- Joins the axle tube of a tow tug to the lid of its gear case, in line with the differential.
- Tube: 60 mm outside, 50 mm inside, steel, welded to this part.
- Lid: flat face with a 70 mm bore and four M10 threads on a 104 mm circle, which run right through the 20 mm lid into the oil. The bore is only 3.7 mm deep; behind it sits a ball bearing.
- A half-shaft of up to 30.4 mm turns inside.
- The motor's square flange begins 79 mm from the axis.
- Bending: 1.1 kNm at most, taken as if the frame gave no help (8 kN on a wheel, 136 mm outside the middle of the frame plate).
- The joint must hold gear oil, and the tube must stand square to the lid.
- One per tug, 80 a year.

Squareness decides how this part is made. Welding pulls a finished flange out of true, so it is turned from S355 bar with stock on its face and spigot. Both are finished, and the holes drilled, once it sits on the tube.

The spigot is 69.95 mm across and 3 mm high. It centres in the 70 mm bore and stops at least 0.7 mm short of the bearing. On the other side a socket 60.2 mm wide and 4 mm deep holds the tube for welding. The 40 mm bore leaves nearly 5 mm round the half-shaft.

The flange is 130 mm in diameter and 12 mm thick. It stays 14 mm clear of the motor and gives the sealant a broad, flat land. The screws go in with thread sealant, or oil would creep out along them and under their heads. When 1.1 kNm tips it about its edge, the farthest screw takes about 5.7 kN, which is light work for M10. The holes are 11 mm and stand at 45°.

CAD program (FreeCAD, mm):

```python
"""Tube flange."""

from math import cos, radians, sin
import FreeCAD as App
import Part
from FreeCAD import Vector

PILOT_D = 70
TUBE_D = 60
TUBE_SOCKET = 4
TUBE_FLANGE_T = 12
TUBE_PCD = 104


def polar(radius, angle):
    return radius * cos(radians(angle)), radius * sin(radians(angle))


def bolt_circle(pcd, count, start=0):
    return [polar(pcd / 2, start + 360 * k / count) for k in range(count)]


def chamfered(section):
    """The (radius, z) corners of a turned section given as (diameter, z); a third number chamfers that corner."""
    points, out = [Vector(corner[0] / 2, 0, corner[1]) for corner in section], []
    for k, (corner, here) in enumerate(zip(section, points)):
        if len(corner) > 2:
            out += [here + (other - here).normalize() * corner[2] for other in (points[k - 1], points[(k + 1) % len(points)])]
        else:
            out.append(here)
    return out


def turned(section):
    corners = chamfered(section)
    profile = Part.Face(Part.makePolygon(corners + corners[:1]))
    return profile.revolve(Vector(0, 0, 0), Vector(0, 0, 1), 360)


CLEAR = {3: 3.4, 4: 4.5, 5: 5.5, 6: 6.6, 8: 9, 10: 11, 12: 13.5, 16: 17.5}
TUBE_FLANGE = [(40, -3), (PILOT_D - 0.05, -3, 0.5), (PILOT_D - 0.05, 0), (130, 0, 0.5), (130, TUBE_FLANGE_T, 1), (TUBE_D + 0.2, TUBE_FLANGE_T, 0.5),
               (TUBE_D + 0.2, TUBE_FLANGE_T - TUBE_SOCKET), (40, TUBE_FLANGE_T - TUBE_SOCKET)]

flange = turned(TUBE_FLANGE)
holes = [Part.makeCylinder(CLEAR[10] / 2, TUBE_FLANGE_T + 2, Vector(x, y, -1)) for x, y in bolt_circle(TUBE_PCD, 4, 45)]
flange = flange.cut(holes)

result = flange
Part.show(result)
```
